- Sets the position of a pump rotor along its shaft, so that equal gaps of 0.5 mm remain at both ends of the rotor chamber.
- It sits on an 80 mm shaft seat, against a collar of 100 mm diameter. The corner between them has a fillet of 1.2 mm radius.
- On its other face stands a seal sleeve, 83 mm inside and 96 mm outside.
- The stack of castings and bearings varies by up to 0.5 mm either way from nominal. The gaps may be 0.1 mm out.
- One central bolt clamps the stack with about 50 kN.
- It turns with the shaft in oil that may hold some water.
- Two per pump, 80 fitted a year.

Machining a collar to suit each pump would be slow, so the variation goes into a flat ring chosen at assembly. The nominal ring is 1 mm thick. Sheet from 0.5 to 1.5 mm in steps of 0.1 covers the stack's range and keeps the gaps within their tolerance.

The bore is 83 mm: the fillet reaches 82.4 mm in diameter, and a tighter ring would ride up on it and sit crooked. Left to itself, this ring could still do so, because nothing on the shaft centres it: it has 3 mm of play on the seat and hangs 1.5 mm low on the level shaft, while the fillet leaves it only 0.3 mm a side. So I have it fitted with a bush that slides closely on the seat, with a recess 100.2 mm wide and 0.4 mm deep, and its bore chamfered 1.5 mm there so that it clears the fillet, to press the ring centrally onto the greased collar. Both of the ring's diameters are cut to within 0.1 mm: it then always enters the recess, and with the bush's own play lies less than 0.2 mm off centre, where the fillet leaves at least 0.25 mm. The grease then holds it there until the bolt clamps it. The outside is 100 mm, like the collar, so the whole end of the seal sleeve is supported. Clamped there over some 1,800 mm², the ring sees about 27 MPa.

I cut it from stainless 304 sheet, because rust from water in the oil would change the very thickness it is there to hold. The sheet's own faces do the work, so nothing needs machining.

CAD program (CadQuery, mm):

```python
"""Rotor shim."""

import cadquery as cq

BORE = 83
OUTSIDE = 100
WIDTH = 1  # the thickness: 0.5 to 1.5 in steps of 0.1, chosen to centre the rotor in its chamber


def ring(bore, outside, long):
    return cq.Workplane("XY").circle(outside / 2).circle(bore / 2).extrude(long)


result = ring(BORE, OUTSIDE, WIDTH)  # both diameters within 0.1; a bush centres it on the greased collar, clear of the shaft's fillet
```
